- Floor of a drone's GPS and compass case, on top of a mast.
- Datum: mast axis, x forward, y left, z = 0 on the mast head's top face.
- Mast head: 20 mm flange with M2 threads at 7.25 mm radius, at 35°, 145° and 270° from forward.
- Board: round, 51.6 mm across and 1 mm thick, with 2.4 mm holes at 20.5 mm radius, at 20°, 160° and 270°. Parts on its underside need 3 mm.
- Cable socket under the board at (0, 16); its plug needs 12.5 x 6 mm. Lamp at (-8, -13).
- Cap: 55 mm across at its rim, which lies 0.5 mm below the board's top face. Its posts stand on the board's holes, with 1.8 mm pilot holes.
- The cap's top must stay free of screws.
- Full sun; 2,000 a year.

Since the cap may show no screws, everything fastens through this floor. Three bosses carry the board 3.3 mm above it. From below, each has a well 4.6 mm across and 2.5 mm deep, which hides the head of a tapping screw that runs through boss and board into the cap. Between well and board 2.2 mm of plastic take the clamping force.

Three more holes of 2.4 mm match the mast head; their M2 screws go in before the board covers them. A 12.9 x 6.4 mm window lets the cable plug in from below, clear of the 20 mm flange, and the lamp has a 3 mm hole.

The part is moulded in ASA, which keeps its strength in sunlight. Walls and floor are 1.4 mm. The side widens from 54 mm at the base to 55 mm at the rim, which gives the draft, and the rim has about 0.3 mm of room round the board. All openings lie in the direction of draw, so a plain two-part mould is enough.

The model, in CadQuery:

```python
"""GPS tray."""

import math
import cadquery as cq

DRAFT = 1.5
HEAD_PCD = 14.5
GPS_ANGLES = (20, 160, 270)
HEAD_ANGLES = (35, 145, 270)  # uneven, so that the tray fits the mast head one way only; the screws' heads stand clear of the GPS receiver under the board
WALL = 1.4
SHANK_HOLE, HEAD_WELL_D = 2.4, 4.6  # for 2.2 tapping screws
WELL_BOSS_D = 6.8
ROOT_R = 0.5
GPS_D = 55
GPS_BASE_D = 54
GPS_SPLIT = 5.2
GPS_BOARD_Z = 4.7
GPS_SCREW_R, GPS_WELL = 20.5, 2.5
GPS_LAMP, GPS_LAMP_D = (-8, -13), 3
GPS_PORT = (0, 16, 6)  # x, y, poles of a Hirose DF13 socket


def polar(radius, angle):
    return radius * math.cos(math.radians(angle)), radius * math.sin(math.radians(angle))


def port_window(port, height):
    x, y, poles = port
    return (
        cq.Workplane("XY")
        .center(x, y)
        .rect(1.25 * poles + 5.4, 6.4)
        .extrude(height)
        .edges("|Z")
        .fillet(0.5)
    )


def discs(spots, d, z):
    return cq.Workplane("XY", origin=(0, 0, z)).pushPoints(spots).circle(d / 2)


HEAD_HOLES = [polar(HEAD_PCD / 2, angle) for angle in HEAD_ANGLES]
GPS_SCREWS = [polar(GPS_SCREW_R, angle) for angle in GPS_ANGLES]


def gps_tray_skin():
    return (
        cq.Workplane("XZ")
        .polyline([(0, 0), (GPS_BASE_D / 2, 0), (GPS_D / 2, GPS_SPLIT), (0, GPS_SPLIT)])
        .close()
        .revolve(360, (0, 0), (0, 1))
        .faces("<Z")
        .edges()
        .fillet(2)
        .cut(discs(GPS_SCREWS, HEAD_WELL_D, 0).extrude(GPS_WELL, taper=DRAFT))
    )


room = [(0, WALL), (GPS_BASE_D / 2 - WALL, WALL), (GPS_D / 2 - WALL, GPS_SPLIT), (0, GPS_SPLIT)]
hollow = (
    cq.Workplane("XZ")
    .polyline(room)
    .close()
    .revolve(360, (0, 0), (0, 1))
    .faces("<Z")
    .edges()
    .fillet(0.7)
    .cut(discs(GPS_SCREWS, WELL_BOSS_D, WALL).extrude(GPS_BOARD_Z - WALL, taper=DRAFT))
    # the roots of the bosses
    .faces("<Z")
    .edges(cq.selectors.RadiusNthSelector(0))
    .fillet(ROOT_R)
)
tray = (
    gps_tray_skin()
    .cut(hollow)
    .cut(discs(GPS_SCREWS + HEAD_HOLES, SHANK_HOLE, 0).extrude(GPS_SPLIT))
    .cut(discs([GPS_LAMP], GPS_LAMP_D, 0).extrude(GPS_SPLIT))
    .cut(port_window(GPS_PORT, WALL))
)

result = tray
```
